Design the carrier for the robot's base electronics. It goes over the battery and holds it down through foam. 200 a year, dry and indoors.

Datum: floor plate top, robot centre, rear +y. The pack is 178 (x) by 166, centred at y -16, its top at z 114; foam needs 4 mm on every side. Tapped M4 holes: x ±106, y -84 and 52. Other screws end flush at x ±106, y -66 and 34. Contactors and terminal block stand 50 mm high from y 78 to 168. Above z 60, cables pass the flanks outside x ±98, and behind y 75 outside x ±92.

On top go a computer (M3, 140 × 58, centre y -50), a motor driver (140 × 66, y 52) and a circuit board (x -82, 36, 82; y 160, 220), together about 1.1 kg. Two breakers (12 mm neck, M3 at 40 pitch) and a 16 mm socket must be reached through a rear opening 200 mm wide, z 72 to 152, at radius 265. Cables must pass up from the contactors.

One sheet can bridge the pack, carry the boxes and form the breaker panel, so I cut and fold it from 2 mm steel, zinc plated.

The legs stand 186 mm apart inside and the top's underside is at z 118, which leaves the foam its 4 mm. Their feet reach x ±113 and have clearance holes over the M4 threads, and further holes over the other screws' ends. The legs stop at y 67, ahead of the contactors; from there the top runs on over them, 178 mm wide, to y 232.

At that edge it folds down 46 mm into an apron, which faces the opening and stiffens the free end. Both breakers and the socket sit in it side by side, 58 mm apart, at z 92. Half a kilogram at the end of the 165 mm overhang gives less than 10 MPa.

A 40 mm hole at y 128 takes a grommet for the cables. The boxes and the board sit on pressed-in standoffs in 4.2 mm holes, so no nut has to be held above the battery.

The model, in CadQuery:

```python
"""Shelf. Bridges the battery, carries the electronics, and holds the breakers and a hand charger's socket behind the hatch.

The model's z = 0 is the underside of the top, 118 above the floor plate's top. FLOOR_TOP and the constants that end in _Z count from the ground.
"""

import cadquery as cq

CLEAR = {3: 3.4, 4: 4.5, 5: 5.5, 6: 6.6, 8: 9, 10: 11}
STANDOFF_D = {3: 4.2, 4: 7.1}  # self-clinching standoffs and their holes
THIN = 2
THICK = 4
FLOOR_Z = 34
FLOOR_TOP = FLOOR_Z + THICK
BATTERY, BATTERY_Y = (178, 166, 130), -16
BATTERY_TERMINAL_Z = 130
PAD_SQUEEZED = 4
TRAY_W, TRAY_L = BATTERY[0] + 2 * PAD_SQUEEZED, BATTERY[1] + 2 * PAD_SQUEEZED  # the pack lies in foam on all six sides
TRAY_Z = 16
TRAY_FLANGE_W = 226
TRAY_SIDE_L, TRAY_END_W, TRAY_SCREWS, SHELF_SCREWS = TRAY_L - 4 * THIN, TRAY_W - 4 * THIN, (212, 100), (212, 136)
BATTERY_Z = TRAY_Z + THIN + PAD_SQUEEZED
SHELF_Z = BATTERY_Z + BATTERY[2] + PAD_SQUEEZED
SHELF_END_Y, SHELF_APRON_Z = 232, 112
GROMMET_Y, GROMMET = 128, (40, 32, 48, 2.2)  # hole, bore, flange, lip
COMPUTER_Y = -50
COMPUTER_SCREWS = (140, 58)
DRIVER_Y = 52
DRIVER_SCREWS = (140, 66)
BREAKER_NECK_D = 12
BREAKER_SCREW_PITCH = 40
BREAKERS_X = (0, -58)
SERVICE_X = 58
SERVICE_D = 16
MAIN_BOARD_Y = 190
MAIN_BOARD_SCREWS = tuple((x, y) for x in (-82, 36, 82) for y in (-30, 30))


def grid(pitches, centre=(0, 0)):
    """The corners of a rectangle of holes; a pitch of 0 gives a pair."""
    xs, ys = (sorted({-p / 2, p / 2}) for p in pitches)
    return [(centre[0] + x, centre[1] + y) for x in xs for y in ys]


def folded(plane, middle, t, width):
    """A sheet that is folded at right angles along its middle line and reaches width from the plane."""
    points = [cq.Vector(*p) for p in middle]
    normals = [cq.Vector(a.y - b.y, b.x - a.x).normalized() * (t / 2) for a, b in zip(points, points[1:])]
    shifts = [normals[0], *(a + b for a, b in zip(normals, normals[1:])), normals[-1]]
    outline = [p + s for p, s in zip(points, shifts)] + [p - s for p, s in zip(points[::-1], shifts[::-1])]
    sheet = cq.Workplane(plane).polyline(outline).close().extrude(width)
    halfway = cq.Vector(0, 0, width / 2)
    for before, corner, after in zip(points, points[1:], points[2:]):
        inward = ((before - corner).normalized() + (after - corner).normalized()) * (t / 2)
        for place, radius in ((corner + inward, t), (corner - inward, 2 * t)):
            edge = plane.toWorldCoords(place + halfway).toTuple()
            sheet = sheet.edges(cq.selectors.NearestToPointSelector(edge)).fillet(radius)
    return sheet


def top_hat(plane, length, span, foot_z, crown_z, t, width):
    """A top hat, span wide inside; foot_z and crown_z are the undersides."""
    x, foot, crown = (span + t) / 2, foot_z + t / 2, crown_z + t / 2
    return folded(plane, [(-length / 2, foot), (-x, foot), (-x, crown), (x, crown), (x, foot), (length / 2, foot)], t, width)


TRAY_HOLES, SHELF_FOOT_HOLES = grid(TRAY_SCREWS, (0, BATTERY_Y)), grid(SHELF_SCREWS, (0, BATTERY_Y))
SHELF_HOLES = grid(COMPUTER_SCREWS, (0, COMPUTER_Y)) + grid(DRIVER_SCREWS, (0, DRIVER_Y))
MAIN_BOARD_HOLES = [(x, MAIN_BOARD_Y + y) for x, y in MAIN_BOARD_SCREWS]
BREAKERS = [(x, 0) for x in BREAKERS_X]
BREAKER_HOLES = [p for place in BREAKERS for p in grid((BREAKER_SCREW_PITCH, 0), place)]

apron = SHELF_END_Y - THIN / 2
hat_plane = cq.Plane.named("XZ", (0, BATTERY_Y + TRAY_SIDE_L / 2, 0))
top_plane = cq.Plane.named("YZ", (-TRAY_END_W / 2, 0, 0))
above = cq.Workplane("XY", origin=(0, 0, THIN))
behind_apron = cq.Workplane("XZ", origin=(0, SHELF_END_Y - THIN, BATTERY_TERMINAL_Z - SHELF_Z))

shelf = (
    top_hat(hat_plane, TRAY_FLANGE_W, TRAY_W, FLOOR_TOP - SHELF_Z, 0, THIN, TRAY_SIDE_L)
    .union(folded(top_plane, [(0, THIN / 2), (apron, THIN / 2), (apron, SHELF_APRON_Z - SHELF_Z)], THIN, TRAY_END_W))
    .copyWorkplane(above)
    .pushPoints(SHELF_FOOT_HOLES + TRAY_HOLES)
    .hole(CLEAR[4])
    .copyWorkplane(above)
    .pushPoints(SHELF_HOLES + MAIN_BOARD_HOLES)
    .hole(STANDOFF_D[3])
    .copyWorkplane(above)
    .pushPoints([(0, GROMMET_Y)])
    .hole(GROMMET[0])
    .copyWorkplane(behind_apron)
    .pushPoints(BREAKERS)
    .hole(BREAKER_NECK_D + 0.5)
    .copyWorkplane(behind_apron)
    .pushPoints(BREAKER_HOLES)
    .hole(CLEAR[3])
    .copyWorkplane(behind_apron)
    .pushPoints([(SERVICE_X, 0)])
    .hole(SERVICE_D + 0.3)
)

result = shelf
```
